- Presses on the workpiece at the end of a clamp's arm and sets the contact height.
- Datum: the arm's underside, mm downwards.
- Arm: an M6 thread right through, 13 long. An M6 nut, 5.2 high and 10 across flats, locks the bolt from below.
- Pad at the lower end: a 5.08 stem, 2.8 long, with a 5.25 barb on its last 1.1; its rim is 7 across and 1.6 thick.
- The pad's face must be settable at least from 15 to 27.
- Load: 337 N along the axis. Side loads are taken elsewhere.
- Coolant and chips; set by hand with ordinary spanners.
- Yearly need: 2,000.

337 N on an M6 thread's stress area of 20 mm² is only 17 MPa, so strength doesn't choose the steel. 11SMnPb30 turns and threads cleanly on the bar, and nickel plating keeps the coolant off.

The shank is 30 mm long. Screwed up until the nut nearly fills the gap, the pad's face stands 13.1 mm under the arm. At 29.5 mm there are still 6.6 mm of shank in the thread, about one diameter, and I stop there.

The head is a hexagon of 10 mm across flats, the same as the nut, so two equal spanners set it. It is 4.5 mm high and domed down to a flat face of 7.6 mm, just wider than the pad's rim.

The pad's hole is 5 mm across and 2.8 mm deep, so the stem bottoms in it. An undercut of 5.5 mm at its inner end lets the barb spring out and hold.

The part in build123d (millimetres):

```python
"""Clamping bolt. Head down, with the origin under the shank."""

from build123d import *

EDGE, LEAD_IN = 0.5, 0.3
BOLT_M = 6
BOLT_L = 30
BOLT_POINT = 0.7
HEAD_AF, HEAD_H, HEAD_CORNERS, HEAD_FACE_D, HEAD_DOME_H, HEAD_DOME_R = 10, 4.5, 11.2, 7.6, 3.6, 4.5  # ISO 272 hexagon
PAD_STEM_D = 5
PAD_STEM_L = 2.8
PAD_GROOVE_D = 5.5
PAD_GROOVE_W = 1.3
UP = (Align.CENTER, Align.CENTER, Align.MIN)
DOWN = (Align.CENTER, Align.CENTER, Align.MAX)

with BuildPart() as bolt:
    with BuildSketch(Plane.XZ):
        with BuildLine():
            Polyline((HEAD_CORNERS / 2, HEAD_DOME_H - HEAD_H), (HEAD_CORNERS / 2, -LEAD_IN), (HEAD_CORNERS / 2 - EDGE, 0), (0, 0),
                     (0, -HEAD_H), (HEAD_FACE_D / 2, -HEAD_H))
            RadiusArc((HEAD_CORNERS / 2, HEAD_DOME_H - HEAD_H), (HEAD_FACE_D / 2, -HEAD_H), HEAD_DOME_R)
        make_face()
    revolve()
    with BuildSketch():
        RegularPolygon(HEAD_AF / 2, 6, major_radius=False)
    extrude(amount=-HEAD_H, mode=Mode.INTERSECT)
    Cylinder(BOLT_M / 2, BOLT_L, align=UP)
    chamfer(bolt.edges().group_by(Axis.Z)[-1], BOLT_POINT)
    with Locations((0, 0, -HEAD_H)):
        Cylinder(PAD_STEM_D / 2, PAD_STEM_L, align=UP, mode=Mode.SUBTRACT)
        Cone(PAD_STEM_D / 2 + LEAD_IN, PAD_STEM_D / 2, LEAD_IN, align=UP, mode=Mode.SUBTRACT)
    # Undercut for the pad's barb
    with Locations((0, 0, PAD_STEM_L - HEAD_H)):
        Cylinder(PAD_GROOVE_D / 2, PAD_GROOVE_W, align=DOWN, mode=Mode.SUBTRACT)

result = bolt.part
```
